Design the bar that backs the type at the tip of a date stamp. Distances are from the axle's centre line, toward the paper.

Four rubber bands, lined with cotton, slide over the bar when the date is changed. Their flat blocks rest on its outer face, 20 mm from the axle, and carry type 4 mm high in a line 24 mm long. The bands fold 3.1 mm either side of the bar's middle, and a block tipping over its edge gives the click.

Two frame legs, 1 mm thick and 28 mm apart inside, have open notches 4.35 mm wide that end 18.5 mm from the axle. The bands pull the bar into them with 20 N. Between the legs is a wheel stack 27.4 mm long, which the legs must not pinch.

A hard push is 150 N. At 40 N the type should stay level within 0.15 mm. Indoors, with ink. 50,000 a year.

Notch and face leave 1.5 mm for the thickness, so strength has to come from the steel. With 75 N at each leg and the load spread over 24 mm, the moment is 75 × (14.5 − 6) ≈ 640 N·mm. A bar 5.4 mm wide sees about 335 MPa, and the bands add about 40. Soft C45 can yield there, so I harden and temper it.

The stock is flat wire with rolled R0.5 edges. The cotton slides on those edges. They leave a 4.4 mm flat behind the 4 mm type, and the width stays inside the bands' folds. At 40 N it sags less than 0.07 mm.

The ends are notched to tabs 4.2 mm wide, cut from the flat part at full thickness. They reach 0.8 mm past each leg. The shoulders are 27.7 mm apart, 0.3 mm more than the wheel stack, so they stop the legs first. Zinc plating finishes it.

The part in OpenSCAD (millimetres):

```openscad
/*
Bridge. The bar that backs the type. The bands pull its tabs into the legs' notches.

X runs along the axle. Z = 0 is the outer face, 20 mm from the axle's centre line, and +Z points to the axle.
*/

$fn = 96;

BRIDGE_T = 1.5;
BRIDGE_L = 31.6;
TAB_W = 4.2;
TAB_R = 0.5;
BRIDGE_W = 5.4;
BRIDGE_EDGE = 0.5; // flat wire with rolled round edges
BRIDGE_SPAN = 27.7; // its shoulders keep the legs off the wheels
eps = 0.01;

module rounded_rect(size, r) {
    offset(r = r)
        offset(delta = -r)
            square(size, center = true);
}

module tabs() {
    rounded_rect([BRIDGE_L, TAB_W], TAB_R);
}

module outline() {
    square([BRIDGE_SPAN, 2 * BRIDGE_W], center = true);
    tabs();
}

module bridge() {
    intersection() {
        translate([0, 0, BRIDGE_T / 2])
            rotate([90, 0, 90])
                linear_extrude(height = BRIDGE_L + 2 * eps, center = true)
                    rounded_rect([BRIDGE_W, BRIDGE_T], BRIDGE_EDGE);
        translate([0, 0, -eps])
            linear_extrude(height = BRIDGE_T + 2 * eps)
                outline();
    }
}

bridge();
```
